Two supports, one below each leg, hold up the core of a dry-type transformer. The core is a stack of thin steel sheets standing on edge, 110 mm from front to back, and each support crosses under all of them. Datum: the core's underside, at the middle of its depth.
- A steel clamp runs along the front and another along the rear. Their 5 mm flanges lie level with the core's underside, from 57 to 102 mm either side of the middle.
- Each flange offers an M8 bolt position 84 mm from the middle.
- Core and coils weigh 118 kg. The two supports share at most that, standing or on the hoist, as the clamps take some of the coils' weight directly.
- The sheets' edges must not be joined electrically, or currents will circulate between them.
- The cabinet's deck is 110 mm below.
- The transformer runs day and night in 40 °C air.
- 2,400 a year.

A steel bar here would touch the edge of every sheet and join them, so the rail is an insulator: GPO-3 glass-polyester laminate, stiff enough to work as a beam. It is sawn from 40 x 10 mm bar and drilled, which needs no tooling.

The rail is 204 mm long, so it ends flush with the clamps' flanges. Two 9 mm holes, 168 mm apart, take the M8 bolts that hang it from them.

Each rail carries at most 118 x 9.81 / 2 = 579 N, spread over the core's 110 mm. Taken as simply supported at the bolts, the bending moment in the middle is 290 x (84 - 27.5) = 16,400 N mm. The section modulus is 40 x 10² / 6 = 667 mm³, so the stress is about 25 MPa, low for this laminate. The holes lie out at the supports, away from that peak.

The part in build123d (millimetres):

```python
"""Yoke rail. Bolted under the bottom clamps, it carries the core's weight without joining its laminations.

Drawn upside down: z = 0 is the face against the core's underside, z points down and x runs from front to rear.
"""

from build123d import *

STACK = 110
LINER_T = 2
CLAMP_FLANGE = 45
CLAMP_HOLE = 27  # from the back of the web
CLAMP_Y = STACK / 2 + LINER_T  # back of the web, from the core's middle
YOKE_RAIL_L = 2 * (CLAMP_Y + CLAMP_FLANGE)  # one under each leg, from clamp to clamp
ROD_Y = CLAMP_Y + CLAMP_HOLE
RAIL_H = 40
RAIL_T = 10
CLEAR = {6: 6.6, 8: 9, 10: 11}

with BuildPart() as rail:
    with BuildSketch():
        Rectangle(YOKE_RAIL_L, RAIL_H)
        with GridLocations(2 * ROD_Y, 0, 2, 1):
            Circle(CLEAR[8] / 2, mode=Mode.SUBTRACT)
    extrude(amount=RAIL_T)

result = rail.part
```
